Turning a knob moves this spindle off its seat and releases an autoclave's steam. It should be fully open after two turns and stop there.

The body it screws into is 316L stainless. From the sharp edge of its 4 mm seat, going up:

- a 7 mm bore to 5.5 mm, with a 5 mm side outlet centred at 4.5 mm;
- an M8 × 1 thread from 5.5 to 14 mm;
- a smooth 10 mm bore to 21.5 mm, to be sealed with an EPDM O-ring 7.5 × 1.5 mm;
- a gland with its inner face at 22 mm, its top at 23.5 mm and a 6.3 mm hole;
- the knob's hub, of glass-filled nylon, with a 5.95 mm hole from 26.5 to 33.5 mm when shut.

The open passage should be no smaller than the inlet. Expect 0.6 N m at the knob, steam at 140 °C and up to 4.1 bar, and use in every cycle, up to eight a day. Make 2,000 a year.

Two turns of an M8 × 1 thread lift the spindle 2 mm. With a 90° cone that opens about 13 mm² at the seat, slightly more than the 12.6 mm² inlet. Above the cone the stem is 5.5 mm thick and leaves 14.7 mm² round it in the 7 mm bore, so steam reaches the outlet.

It is turned from 316L for the steam. Stainless threads can seize on each other, so the thread needs an anti-seize grease that stands steam, and its wear is to be tested.

A 9.9 mm collar above the thread carries the O-ring in a 7.5 mm groove. The 10 mm bore squeezes the ring by 0.25 mm, or 17%. The collar's top is 20 mm above the seat when shut, so it meets the gland after exactly 2 mm.

The shaft for the knob is 6 mm and presses into the hub. At 0.6 N m it sees 16 × 600 / (π × 5.74³) = 16 MPa in shear at the roots of its knurl. Its end is bevelled to start the press fit.

A smooth shaft might slip in the knob. With friction of 0.2, 0.6 N m needs a lasting pressure of 600 / (3 × 0.2 × π × 6 × 7) = 7.6 MPa, which 0.05 mm of interference can't be trusted to keep in hot nylon. So the top 7 mm has a straight knurl of 36 teeth rolled up to 6.2 mm, which bites 0.125 mm into the hub and still passes the gland's 6.3 mm hole. Over the 6.4 mm below the bevel, the teeth press on the nylon with about 600 / (3 × 36 × 0.125 × 6.4) = 6.9 MPa. That is well within its strength when hot, and they hold by their shape even when the press fit has slackened.

CAD program (FreeCAD, mm):

```python
"""Cock spindle, drawn shut. The sharp edge of the body's seat, from which the brief measures, is at z = 8."""

import FreeCAD as App
import Part
from FreeCAD import Vector

COCK_TOP = 30
COCK_INLET = 4
COCK_SEAT = 8
COCK_THREAD = (13.5, 22)
COCK_TURNS = 2
COLLAR_Z = COCK_TOP - COCK_TURNS
SPINDLE_RING = 25.8
SPINDLE_TOP = 41.5
KNURL_L = 7  # straight knurl in the knob's hub, rolled up from the 6 mm shaft
KNURL_Z = SPINDLE_TOP - KNURL_L
KNURL_D = 6.2
KNURL_ROOT = 5.74
KNURL_TEETH = 36
SPINDLE = [(COCK_INLET - 2, COCK_SEAT - 1), (5.5, COCK_SEAT + 0.75), (5.5, COCK_THREAD[0]), (6.8, COCK_THREAD[0]), (8, COCK_THREAD[0] + 0.6), (8, COCK_THREAD[1]), (6.5, COCK_THREAD[1]), (6.5, 23.6), (9.9, 23.6),
           (9.9, SPINDLE_RING - 1), (7.5, SPINDLE_RING - 1), (7.5, SPINDLE_RING + 1), (9.9, SPINDLE_RING + 1), (9.9, COLLAR_Z), (6, COLLAR_Z), (6, KNURL_Z), (KNURL_D, KNURL_Z), (KNURL_D, SPINDLE_TOP - 0.6), (5, SPINDLE_TOP)]
profile = SPINDLE

points = [Vector(0, 0, profile[0][1])]
points += [Vector(d / 2, 0, z) for d, z in profile]
points += [Vector(0, 0, profile[-1][1]), points[0]]
face = Part.Face(Part.makePolygon(points))

# The teeth's flanks would meet just outside KNURL_D, which leaves each tooth a narrow top.
flanks = [App.Rotation(Vector(0, 0, 1), 180 / KNURL_TEETH * i).multVec(Vector(KNURL_ROOT / 2 if i % 2 else KNURL_D / 2 + 0.05, 0, KNURL_Z)) for i in range(2 * KNURL_TEETH)]
teeth = Part.Face(Part.makePolygon(flanks + flanks[:1])).extrude(Vector(0, 0, KNURL_L))
grooves = Part.makeCylinder(KNURL_D, KNURL_L, Vector(0, 0, KNURL_Z)).cut(teeth)

result = face.revolve(Vector(0, 0, 0), Vector(0, 0, 1), 360).cut(grooves)
Part.show(result)
```
